- Corner block of fins at the rear of a fanless server cooler; it gives off about 25 W.
- Measure x from the cooler's centreline, y up from the hot base plate, z from the block's front face toward the rear.
- Two 6 mm heat pipes are pushed in from the rear at x = 16 and 38.8 and turn round inside the block: upright at z = 13.3, bends R12, upper leg at y = 52, lower leg at y = 1.95, flattened to 7.4 x 3.5.
- One straight 6 mm pipe at x = 27.4, y = 39 ends at the rear face and should heat the fins. Its flat lower leg, the same section, lies beneath it at y = 0.2 to 3.7.
- The base plate ends at x = 60 and z = 16.6. The block in front hooks on at the top, over a 6 wide row at x = 27.4.
- A screw with an 11.5 head stands on x = 0, reached from above; stay 1 mm clear.
- Duct roof: y = 60.9. Air flows along x.
- Joints under 170 °C; 30,000 a year.

Two pipe bends take up much of this block, so the fin is shaped round what is left. Each bend needs a slot open from the foot to y = 55.8, 7.6 wide and flared to 8.6 where the pipe flattens. With the fin 59 high, a bridge of 3.2 still joins the strips over each slot.

The slotted fins don't touch the two bent pipes, so their heat comes from two places. One is the straight pipe, through a 6.15 hole with a soldered collar and a paste notch above it. The other is the plate, through folded feet 27.8 long in all beside the slots and the arch for the flat leg.

The fins run from x = 7, clear of the screw head by 1.25, to the plate's edge at 60. Eleven of them at 1.5 pitch make 16.5, which holds the upright and its bends.

Aluminium 1050, 0.3 thick, is stamped in a progressive die that hooks each fin to the last. Nickel plating makes it solderable.

The part in FreeCAD (millimetres):

```python
"""Rear left fins."""

import FreeCAD as App
import Part
from FreeCAD import Vector

LENGTH = 120
HEIGHT = 64
RIM_T, FRAME_T = 1.5, 2.5
PAD_PROUD = 1
GREASE = (64.5, 63, 0.1)  # printed on the pad
PROCESSOR = (75, 72, 8)  # the server's own chip, as high as it stands in its socket
PAD_Z = PROCESSOR[2] + GREASE[2]
FRAME_Z = PAD_Z + PAD_PROUD
DECK_Z = FRAME_Z + FRAME_T + RIM_T
FIN_T, FIN_PITCH, FIN_R = 0.3, 1.5, 3
FIN_H = PAD_Z + HEIGHT - DECK_Z
END_FINS = 11
NOTCH_X, WAIST_X = 7, 47  # where the fins end beside the centre screws and the side screws
STRIP_W, SLIT_W, SLIT_H = 6, 0.6, 1.5  # locking flanges on top, and their relief slits
ARCH_W, ARCH_H, ARCH_R = 8, 3.9, 1.8  # over the flat pipe legs
SLOT_W, FLARE_W, FLARE_H = 7.6, 8.6, 8  # bend slots, wider at the foot
PASTE_W, PASTE_TOP = 1.3, 5.3  # notch in the top of each pipe hole; filled with paste, it holds the solder for the gap round the pipe
PIPE_D = 6
COLLAR_D = PIPE_D + 0.15  # room for solder
LOW_X, PIPE_STEP = 27.4, 11.4
LOW_H, CENTRE_H, TALL_H = 39, 45.5, 52  # upper legs over the chamber
LOW_XS = [-LOW_X, LOW_X]
TALL_XS = [x + side * PIPE_STEP for x in LOW_XS for side in (-1, 1)]
PIPES = {0: CENTRE_H, **{x: LOW_H for x in LOW_XS}, **{x: TALL_H for x in TALL_XS}}


def fin_layout(x0, x1, slots):
    """The pipes that pass a fin in collars, and its flanges (from, to, height) on top and at the foot."""
    pipes = sorted(x for x in PIPES if x0 < x < x1)
    collars = [(x, PIPES[x]) for x in pipes if x not in slots]
    strips = [(x - STRIP_W / 2, x + STRIP_W / 2, FIN_H) for x in pipes if x not in TALL_XS]
    ends = [x0, *(x + side * (FLARE_W if x in slots else ARCH_W) / 2 for x in pipes for side in (-1, 1)), x1]
    feet = [(a, b, 0) for a, b in zip(ends[::2], ends[1::2])]
    return collars, strips, feet


def upright_edges(shape):
    """The straight edges along z."""
    return [e for e in shape.Edges if abs(e.tangentAt(e.FirstParameter).z) > 0.99]


def round_top_slot(width, top, depth):
    """An upright slot about x = 0, from y = 0 to its round top."""
    r = width / 2
    left, right = Vector(-r, top - r, 0), Vector(r, top - r, 0)
    sides = Part.makePolygon([left, Vector(-r, 0, 0), Vector(r, 0, 0), right])
    arc = Part.Arc(right, Vector(0, top, 0), left).toShape()
    return Part.Face(Part.Wire(sides.Edges + [arc])).extrude(Vector(0, 0, depth))


def fin_plate(x0, x1, slots):
    """One fin from x0 to x1: an arch over each lower pipe leg, and a tall slot for each bend."""
    collars, strips, _ = fin_layout(x0, x1, slots)
    fin = Part.makeBox(x1 - x0, FIN_H, FIN_T, Vector(x0, 0, 0))
    corners = [
        e
        for e in upright_edges(fin)
        if e.CenterOfMass.y > FIN_H / 2 and abs(e.CenterOfMass.x) >= WAIST_X
    ]
    if corners:
        fin = fin.makeFillet(FIN_R, corners)
    for x, _ in collars:
        arch = Part.makeBox(ARCH_W, 2 * ARCH_H, FIN_T, Vector(x - ARCH_W / 2, -ARCH_H, 0))
        fin = fin.cut(arch.makeFillet(ARCH_R, upright_edges(arch)))
    for x in slots:
        slot = round_top_slot(SLOT_W, PIPES[x] + SLOT_W / 2, FIN_T).translated(Vector(x, 0, 0))
        outline = Part.makePolygon([
            Vector(x - FLARE_W / 2, 0, 0),
            Vector(x + FLARE_W / 2, 0, 0),
            Vector(x + SLOT_W / 2, FLARE_H, 0),
            Vector(x - SLOT_W / 2, FLARE_H, 0),
            Vector(x - FLARE_W / 2, 0, 0),
        ])
        flare = Part.Face(outline).extrude(Vector(0, 0, FIN_T))
        fin = fin.cut(slot).cut(flare)
    for a, b, _ in strips:
        for x in (a - SLIT_W, b):
            fin = fin.cut(Part.makeBox(SLIT_W, 2 * SLIT_H, FIN_T, Vector(x, FIN_H - SLIT_H, 0)))
    return fin.removeSplitter()


def keyhole(depth, grow=0):
    """A pipe hole about its axis, with the paste notch open to it."""
    notch = round_top_slot(PASTE_W + 2 * grow, PASTE_TOP + grow, depth)
    return Part.makeCylinder(COLLAR_D / 2 + grow, depth).fuse(notch).removeSplitter()


def fin_pack(x0, x1, slots, count):
    """Like fins stacked along z; flanges and collars reach from each to the next."""
    collars, strips, feet = fin_layout(x0, x1, slots)
    depth = count * FIN_PITCH
    fin = fin_plate(x0, x1, slots)
    parts = [fin.translated(Vector(0, 0, k * FIN_PITCH)) for k in range(1, count)]
    for a, b, high in strips + feet:
        parts.append(Part.makeBox(b - a, FIN_T, depth, Vector(a, max(high - FIN_T, 0), 0)))
    for x, y in collars:  # the die draws a collar only all round its hole, so it does not run out at the notch
        parts.append(keyhole(depth, FIN_T).translated(Vector(x, y, 0)))
    pack = fin.multiFuse(parts)
    for x, y in collars:
        pack = pack.cut(keyhole(depth).translated(Vector(x, y, 0)))
    return pack.removeSplitter()


REAR_LEFT = (NOTCH_X, LENGTH / 2, TALL_XS[2:], END_FINS)

result = fin_pack(*REAR_LEFT)
Part.show(result)
```
